This part closes the open middle of a robot's turntable against dust and dropped screws, above the electronics. It lies on a ledge of 316 mm inside diameter within a bore of 344 mm, and is held by three M4 screws on a 328 mm circle, evenly spaced. A camera below looks up along the axis and needs at least 80 mm clear; a transparent disc of 110 mm diameter is bonded over that opening. For service the tray is lifted out upward between rods that leave a circle of 352 mm free. It carries only its own weight and the odd tool, in a dry hall between 5 and 40 °C. We need 300 a year.

A flat disc does all of this, so it is laser-cut from 2 mm black ABS sheet, which needs no tool and no paint.

The diameter is 342 mm. That leaves 1 mm all round in the bore and 5 mm all round between the rods, and the edge rests on 13 mm of ledge. The centre opening is 90 mm, so the camera sees past it, and the 110 mm disc has a 10 mm land for its adhesive.

The three screw holes are 5.5 mm for M4 screws. ABS moves about 0.5 mm at the screw circle's radius over 35 degrees, and the holes allow 0.75 mm, so the sheet does not buckle between its screws. The hole edges stay 4 mm from the rim.

The part in build123d (millimetres):

```python
"""Dust tray."""

import math
from build123d import *

LOW = (Align.CENTER, Align.CENTER, Align.MIN)
CLEAR = {3: 3.4, 4: 4.5, 5: 5.5, 6: 6.6, 8: 9}  # ISO 273, medium


def polar(radius, angle, about=(0, 0)):
    return about[0] + radius * math.cos(math.radians(angle)), about[1] + radius * math.sin(math.radians(angle))


def circle_of(count, across, start=0, about=(0, 0)):
    return [polar(across / 2, start + 360 * k / count, about) for k in range(count)]


DUST_TRAY_D, DUST_TRAY_T, CAMERA_WELL, DUST_TRAY_SCREWS = 342, 2, 90, circle_of(3, 328, 60)  # it lifts out through the ring


def bores(places, d, bottom, top):
    with Locations(*[(x, y, min(bottom, top)) for x, y in places]):
        Cylinder(d / 2, abs(top - bottom), align=LOW, mode=Mode.SUBTRACT)


def section(*points):
    """Half the section of a round piece, from (diameter, height) points."""
    with BuildSketch(Plane.XZ) as half:
        Polygon(*[(d / 2, z) for d, z in points], align=None)
    return half.sketch


def ring(outer, inner, height, base=0):
    with BuildPart() as part:
        revolve(section((inner, base), (outer, base), (outer, base + height), (inner, base + height)))
    return part.part


with BuildPart() as tray:
    add(ring(DUST_TRAY_D, CAMERA_WELL, DUST_TRAY_T))
    bores(DUST_TRAY_SCREWS, CLEAR[5], 0, DUST_TRAY_T)

result = tray.part
```
